A cable chain hangs in a loop beside the lifting mast, and its moving end needs a holder on the mast. The mast is a square steel tube, 229 mm wide. Measure from the centreline of its front face.

The chain's end link bolts to a vertical face 235 mm to the left that looks back toward the centreline. It takes two M6 screws at one height, 151 and 261 mm in front of the mast's face. The link is 160 mm wide. With its cables the chain pulls down with up to 150 N while the mast moves at 150 mm/s. At the bottom of the stroke a cheek of the carriage comes to 66 mm below the screws, and cable entries in the mast begin 175 mm above them. The holder stays on for good. One per machine, 12 a year.

The chain's face stands to the left of the mast and well in front of it, so the holder has to go sideways and then forward. A single bend does that. I laser-cut a strip of 9.5 mm mild steel, 120 mm high, and fold it into an L with a 15 mm inside radius.

The first leg lies flat on the mast's face. It starts 60 mm right of the centreline, so it has 158 mm of flat face to be welded to before the tube's corner rounds away and it overhangs. The second leg reaches 286 mm in front of the mast, level with the end link's far side.

The load is light; what sets the thickness is the thread. At 9.5 mm the two M6 holes can be tapped directly, with no nuts behind. They sit 35 mm above the lower edge, which leaves 31 mm over the carriage's cheek at the bottom of the stroke.

The part in CadQuery (millimetres):

```python
"""Chain bracket. The origin is on the mast's axis, 114.3 mm behind its front face, and level with the bracket's lower edge; x points right, -y forward from the mast and z up."""

import math
import cadquery as cq

BOTH = (-1, 1)

T10 = 9.53
MAST_W = 228.6
MAST_FACE = MAST_W / 2
LINK_PITCH = 100
LINK_H = 70
LINK_W = 160
LINK_BEND = 30
LINK_BOLTS = 55
LIFT_CHAIN = (-90, 6, 14)  # the way it leaves the carriage, in degrees, and its links before and after the bend
CHAIN_X, CHAIN_Y, CHAIN_BRACKET_BOLTS = 173, -320, 35


def chain_headings(chain):
    """The heading of each link."""
    heading, near, far = chain
    return [heading - min(max(LINK_BEND * k, 0), 180) for k in range(1 - near, 180 // LINK_BEND + far)]


CHAIN_END_X = CHAIN_X + sum(LINK_PITCH * math.cos(math.radians(h)) for h in chain_headings(LIFT_CHAIN)) - LINK_H / 2
CHAIN_END_Y = CHAIN_Y - LINK_W / 2
BRACKET_END_X = 60
BEND_RADIUS = 15
BRACKET_WIDTH = 120
BOLT_D = 6

inner = (CHAIN_END_X, -MAST_FACE - T10)
outer = (CHAIN_END_X - T10, -MAST_FACE)

bracket = (
    cq.Workplane("XY")
    .polyline([
        (BRACKET_END_X, outer[1]),
        outer,
        (outer[0], CHAIN_END_Y),
        (inner[0], CHAIN_END_Y),
        inner,
        (BRACKET_END_X, inner[1]),
    ])
    .close()
    .extrude(BRACKET_WIDTH)
    .edges(cq.selectors.NearestToPointSelector((*outer, BRACKET_WIDTH / 2)))
    .fillet(BEND_RADIUS + T10)
    .edges(cq.selectors.NearestToPointSelector((*inner, BRACKET_WIDTH / 2)))
    .fillet(BEND_RADIUS)
)

bolt_holes = (
    cq.Workplane("YZ", origin=(CHAIN_END_X, 0, 0))
    .pushPoints([(CHAIN_Y + s * LINK_BOLTS, CHAIN_BRACKET_BOLTS) for s in BOTH])
    .circle(BOLT_D / 2)
    .extrude(-T10)
)

result = bracket.cut(bolt_holes)
```
